- One half of the housing round a console's steel frame, on the side toward the patient. The frame carries all loads.
- Datum: x from the robot arm's vertical axis, y from the console's mid-plane (this half lies at negative y), z from the deck's top.
- The other half meets it at y = 0, and a shelf at x = 470, where the outline runs from z = 184 to 243 and is 376 mm wide over both halves.
- Deck: a foam strip 3 mm wide and 0.9 high lies under the lower edge and must be squeezed by a third. Inside this strip the deck is open to the cart, which holds the electrics.
- Frame: M4 threads at y = -130; two in an upright face at x = 354 (z = 47 and 77), one under the neck at x = 455. An upright plate at y = -25 to -30 ends 8.7 mm behind the sloping wall, and a level plate under the top (x = 345 to 449, out to y = -37) has its upper face at z = 238.
- A 38 mm post socket rises at x = 385, y = 0.
- A 7 mm cable leaves the top at x = 354, y = -50, in a bush for a 12 mm hole and a 3 mm panel.
- Wiped daily; liquid may be spilt on it. 60 a year.

With no load to carry, the shell needs only to be closed, smooth and stiff to the hand. The cable bush is made for a 3 mm panel, so the wall is 3 mm throughout.

The wall alone isn't stiff to the hand: the sloping wall and the top end free at the mid-plane, 188 mm from the side wall. At the foot of the sloping wall, 20 N on a strip 188 mm wide (PETG, 2000 MPa) would bend it by 20 x 188³ / (3 x 2000 x 423) = 52 mm, so a light push would drive it against the frame. Two ribs inside, at y = -33 to -25, therefore rest on the frame when the shell is pushed: one 8 mm deep behind the sloping wall from z = 25 to 225, and one under the top, 8 mm deep at x = 355 and 3 mm at x = 445. They end 0.7 to 0.8 mm short of the frame, so that the shell slides on, and are filed where the welded frame stands closer.

Once that gap is taken up, 20 N bends the wall by at most 20 x 158³ / (48 x 2000 x 356) = 2.3 mm midway between rib and side wall. At the mid-plane, 25 mm past the rib, it gives about 2 mm: 20 x 25³ / (3 x 2000 x 56) = 0.9 mm, and as much again from the lean of the wall at the rib.

At 60 a year a mould isn't worth making. The shell is about 261 x 188 x 250 mm and open at the mid-plane, so it is printed in PETG lying on its side face: the other walls then stand upright and need no support inside, nor do the ribs, which grow out of them at 45°. It is filled, sanded and painted, so that it wipes clean.

The lower edge stops 0.6 mm above the deck, which squeezes the 0.9 mm foam by a third. The seams to the other half and to the shelf are 0.6 mm wide. Left open, they would let a spill run into the neck and down to the cart's electrics. They are closed with a bead of neutral silicone, laid along the edges as the parts go together, and so are the gaps round the socket and the cable bush, and the bush's slit. The designer of the other half is asked for the same two ribs, mirrored, so that a push on that half doesn't tear the bead. The thin toe where the sloping face meets the deck is cut back by about 1.2 mm. Outer edges are rounded by 9 mm, the ridge between the sloping face and the top by 16 mm, and the throat under the shelf by 70 mm.

Three 4.5 mm holes take the M4 screws. Half of a 39 mm hole clears the socket by 0.5 mm. A groove 1 mm deep outlines a knock-out in the top. It leaves 2 mm of wall, too thick to knock out, so the piece has to be cut out along the groove.

The model, in FreeCAD:

```python
"""Front neck shell. Here z is measured from the floor, and the deck's top lies at z = 718. side: -1 toward the patient, 1 away."""

import math
import FreeCAD as App
import Part
from FreeCAD import Vector

MOUNT_Z = 700  # the arm's mounting face
M4_FREE = 4.5
DECK_POST = 15
DECK_T = 3
DECK_Z = MOUNT_Z + DECK_POST + DECK_T
NECK_W, NECK_FOOT, NECK_BACK, NECK_APEX, NECK_THROAT, NECK_EDGE, SHELL_WALL, SHELL_GAP = 376, 207, 357, (336, 969), 70, 9, 3, 0.6  # the gap takes silicone, or foam on the deck
TOP_SLOPE, UNDER_Z, UNDER_SLOPE, NECK_TOE = 3.3, 898, 2.2, 1.8
SHELF_SEAM = 470
SPINE_TIE_HOLES = (30, 260)
SOCKET_D = 38
SUPPORT_X = 385
RIB_Y, RIB_EDGES = (25, 33), (((232.2, 743), (335, 943)), ((355, 956.8), (445, 956.8)))  # the edges that rest on the frame, from and to in the XZ plane


def drill(places, d, depth):
    """Tools for through holes that go down from the places."""
    tool = Part.makeCylinder(d / 2, depth + 1, Vector(0, 0, -depth - 0.5))
    return [tool.transformed(place.toMatrix()) for place in places]


def grid(size):
    return [App.Placement(Vector(i * size[0] / 2, k * size[1] / 2, 0), App.Rotation()) for i in (-1, 1) for k in (-1, 1)]


def top_place(x, y=0):
    """On the top of neck and shelf, with z pointing up out of it."""
    z = NECK_APEX[1] - (x - NECK_APEX[0]) * math.tan(math.radians(TOP_SLOPE))
    return App.Placement(Vector(x, y, z), App.Rotation(Vector(0, 1, 0), TOP_SLOPE))


def under_place(x):
    """On their underside, with z pointing down out of it."""
    z = UNDER_Z + (x - NECK_BACK) * math.tan(math.radians(UNDER_SLOPE))
    return App.Placement(Vector(x, 0, z), App.Rotation(Vector(0, 1, 0), 180 - UNDER_SLOPE))


TIE_SEATS = [App.Placement(Vector(NECK_BACK, 0, 780), App.Rotation(Vector(0, 1, 0), 90)), under_place(SHELF_SEAM)]
NECK_OUTLET = top_place(354, -50)


def shell_screw_places():
    return [seat * p for seat in TIE_SEATS for p in grid(SPINE_TIE_HOLES)]


def inset(points, wall):
    """Moves the sides of a counterclockwise outline in the XZ plane inward."""
    out = []
    for before, point, after in zip([points[-1]] + points[:-1], points, points[1:] + [points[0]]):
        a, b = point - before, after - point
        n1 = Vector(-a.z, 0, a.x).normalize()
        n2 = Vector(-b.z, 0, b.x).normalize()
        out.append(point + (n1 + n2) * (wall / (1 + n1.dot(n2))))
    return out


def console_side(wall):
    """The corners of neck and shelf in side view, run on below the deck's top and past the seam."""
    far, lean = SHELF_SEAM + 30, (NECK_APEX[0] - NECK_FOOT) / (NECK_APEX[1] - DECK_Z)
    return inset([
        Vector(NECK_FOOT - 40 * lean, 0, DECK_Z - 40),
        Vector(NECK_BACK, 0, DECK_Z - 40),
        Vector(NECK_BACK, 0, UNDER_Z),
        Vector(far, 0, under_place(far).Base.z),
        Vector(far, 0, top_place(far).Base.z),
        Vector(NECK_APEX[0], 0, NECK_APEX[1]),
    ], wall)


def console_body(wall, side):
    """One half of neck and shelf, with its outer edges rounded."""
    y = side * (NECK_W / 2 - wall)
    width = Vector(0, -side * NECK_W / 2, 0)
    points = [p + Vector(0, y, 0) for p in console_side(wall)]
    solid = Part.Face(Part.makePolygon(points + points[:1])).extrude(width)
    for corner, radius in ((points[2], NECK_THROAT + wall), (points[5], NECK_EDGE + 7 - wall)):
        middle = corner + width * 0.5
        solid = solid.makeFillet(radius, [e for e in solid.Edges if (e.CenterOfMass - middle).Length < 0.01])
    edges = [e for e in solid.Edges if abs(e.CenterOfMass.y - y) < 0.01 and e.CenterOfMass.z > DECK_Z and e.CenterOfMass.x < SHELF_SEAM]
    return solid.makeFillet(NECK_EDGE - wall, edges)


def rib(start, end, side):
    """Runs from its edge out into the wall, and widens at 45 degrees, so that it prints without support."""
    run = Vector(end[0] - start[0], 0, end[1] - start[1])
    out = Vector(-run.z, 0, run.x).normalize()
    outline = [Vector(start[0], side * y, start[1]) + out * h for y, h in ((RIB_Y[0], 0), (RIB_Y[0], 10), (RIB_Y[1] + 10, 10), (RIB_Y[1], 0))]
    return Part.Face(Part.makePolygon(outline + outline[:1])).extrude(run)


def rounded_block(length, width, radius):
    """Centred on the origin, from z = -1 to 1."""
    block = Part.makeBox(length, width, 2, Vector(-length / 2, -width / 2, -1))
    return block.makeFillet(radius, [e for e in block.Edges if e.BoundBox.ZLength > 1])


side = -1

room = console_body(SHELL_WALL, side)
for start, end in RIB_EDGES:
    room = room.cut(rib(start, end, side))

shell = console_body(0, side).cut(room)
length = SHELF_SEAM - NECK_FOOT - NECK_TOE
shell = shell.common(Part.makeBox(length, NECK_W, NECK_W, Vector(
    SHELF_SEAM - SHELL_GAP / 2 - length,
    side * (NECK_W + SHELL_GAP) / 2 - NECK_W / 2,
    DECK_Z + SHELL_GAP,
)))
shell = shell.cut(Part.makeCylinder(SOCKET_D / 2 + 0.5, 20, top_place(SUPPORT_X).Base - Vector(0, 0, 10)))
for tool in drill(shell_screw_places(), M4_FREE, SHELL_WALL) + drill([NECK_OUTLET], 12, SHELL_WALL):
    shell = shell.cut(tool)

# the frame of a knock-out
frame = rounded_block(24, 44, 3).cut(rounded_block(21, 41, 1.5))
shell = shell.cut(frame.transformed(top_place(372, -125).toMatrix()))

result = shell.removeSplitter()
Part.show(result)
```
